This part is the printed face of a power module: it gives the steel front its look, marks the lamps and hides two post ends. Indoor use, 0 to 50 °C, 3,000 a year.

The front is 196 x 52 mm. Measure x from its centre and z from its lower edge.
- Hide: 4.2 mm post ends at (15, 19) and (57, 19).
- Leave free: screw ferrules, 10 mm, at (±91.5, 22); a round grille, 36.4 mm, at (-16, 21.5); fan screws, heads 5.6 mm, at (-32, 5.5) and (0, 37.5); case screws, heads 5 mm, at (±69, 38.4), which service staff undo; notches 3 mm wide and 2.2 mm high at x ±86 in the lower edge. Between the notches the lower edge is a bend of 1.5 mm outer radius, so the face is flat only from z 1.5 up.
- Lamps: 2.6 mm light pipes, flush with the front, in columns at x 31.8, 39.8 and 47.8, rows at z 12.6, 16.9, 21.2 and 25.5, and at x 23.8 in the lower two rows. The last column shows load in four rising steps.

A thin film can hide the post ends and carry the marking without adding to the front's depth. I take textured polycarbonate, 0.25 mm, with adhesive on its back. It is 194 x 48.3 mm. At the top and the ends its edge sits 1 mm inside the steel's, so it is less likely to be picked up. The lower edge is at z 2.7: at z 1 it would hang 0.5 mm over the bend between the notches, while here it lies 1.2 mm above the bend and 0.5 mm above the notches. Below the grille opening, even a film that reached down to the bend would have as little as 0.9 mm stuck down, so there it is cut away from x -35 to x -6.

The case screws get 6.2 mm holes, so they come out with the film in place. Grille and fan screws share one opening: a 37.6 mm circle crossed by a 6.2 mm diagonal slot. Around each ferrule an 11 mm slot runs out to the film's end, which avoids a thin bridge of film there.

Each lamp window is smaller than the 3.2 mm hole that its pipe needs, so the print hides most of the gap around the pipe. Links and ports have 1.8 mm squares. The load column has bars 2.5 mm high that widen from 0.9 to 1.5 mm, so it reads as a scale. The windows are left clear in the print, so none of them has to be cut. The program draws them as holes only to show their places.

CAD program (CadQuery, mm):

```python
"""Overlay, lying on its adhesive side: the brief's z is y here. The lamp holes stand for clear windows in the print and are not cut in the film."""

import math
import cadquery as cq

HEIGHT = 43
PLATE_W, PLATE_H, CORNER_R = 196, 52, 1
NOTCH_H = 2.2
FRONT_SCREWS = [(-69, 38.4), (69, 38.4)]
FAN_X, FAN_Z = -16, HEIGHT / 2
FAN_PITCH = 32
FAN_SCREWS = [(FAN_X + s * FAN_PITCH / 2, FAN_Z + s * FAN_PITCH / 2) for s in (-1, 1)]
LAMP_Z = [12.6 + 4.3 * row for row in range(4)]
STATE_X, LINK_X, POE_X, BUDGET_X = 23.8, 31.8, 39.8, 47.8
LAMPS = [(STATE_X, LAMP_Z[0], 1.6, None, "green"), (STATE_X, LAMP_Z[1], 2, None, "green"),
         *[(x, z, 1.8, 1.8, "green") for x in (LINK_X, POE_X) for z in LAMP_Z],
         *[(BUDGET_X, z, 0.9 + 0.2 * row, 2.5, colour) for row, (z, colour) in enumerate(zip(LAMP_Z, ("green", "green", "amber", "red")))]]
FILM_T, FILM_MARGIN = 0.25, 1
FILM_FOOT = NOTCH_H + 0.5  # the lower edge, clear of the notches and the bend
FILM_GAP = (-35, -6)  # between these x there is no film below the grille opening
FILM_SCREW_HOLE, FILM_GRILLE, FILM_FERRULE = 6.2, 37.6, 11
THUMBS = [(-91.5, 22), (91.5, 22)]

overlay = (
    cq.Workplane("XY")
    .center(0, (FILM_FOOT + PLATE_H - FILM_MARGIN) / 2)
    .rect(PLATE_W - 2 * FILM_MARGIN, PLATE_H - FILM_MARGIN - FILM_FOOT)
    .extrude(FILM_T)
    .edges("|Z")
    .fillet(CORNER_R)
    .faces(">Z")
    .workplane(origin=(0, 0, 0))
    # the gap's upper side lies within the grille opening, so no sliver is left
    .polyline([(FILM_GAP[0], 0), (FILM_GAP[0], FAN_SCREWS[0][1]), (FILM_GAP[1], FAN_Z), (FILM_GAP[1], 0)])
    .close()
    .cutBlind(-FILM_T)
    .pushPoints([(s * PLATE_W / 2, THUMBS[1][1]) for s in (-1, 1)])
    .slot2D(PLATE_W - 2 * THUMBS[1][0] + FILM_FERRULE, FILM_FERRULE)
    .cutBlind(-FILM_T)
    .pushPoints([(FAN_X, FAN_Z)])
    .circle(FILM_GRILLE / 2)
    .cutBlind(-FILM_T)
    .pushPoints([(FAN_X, FAN_Z)])
    .slot2D(math.dist(*FAN_SCREWS) + FILM_SCREW_HOLE, FILM_SCREW_HOLE, 45)
    .cutBlind(-FILM_T)
    .pushPoints(FRONT_SCREWS)
    .circle(FILM_SCREW_HOLE / 2)
    .cutBlind(-FILM_T)
)
for x, z, w, h, _ in LAMPS:
    lamp = overlay.pushPoints([(x, z)])
    lamp = lamp.rect(w, h) if h else lamp.circle(w / 2)
    overlay = lamp.cutBlind(-FILM_T)

result = overlay
```
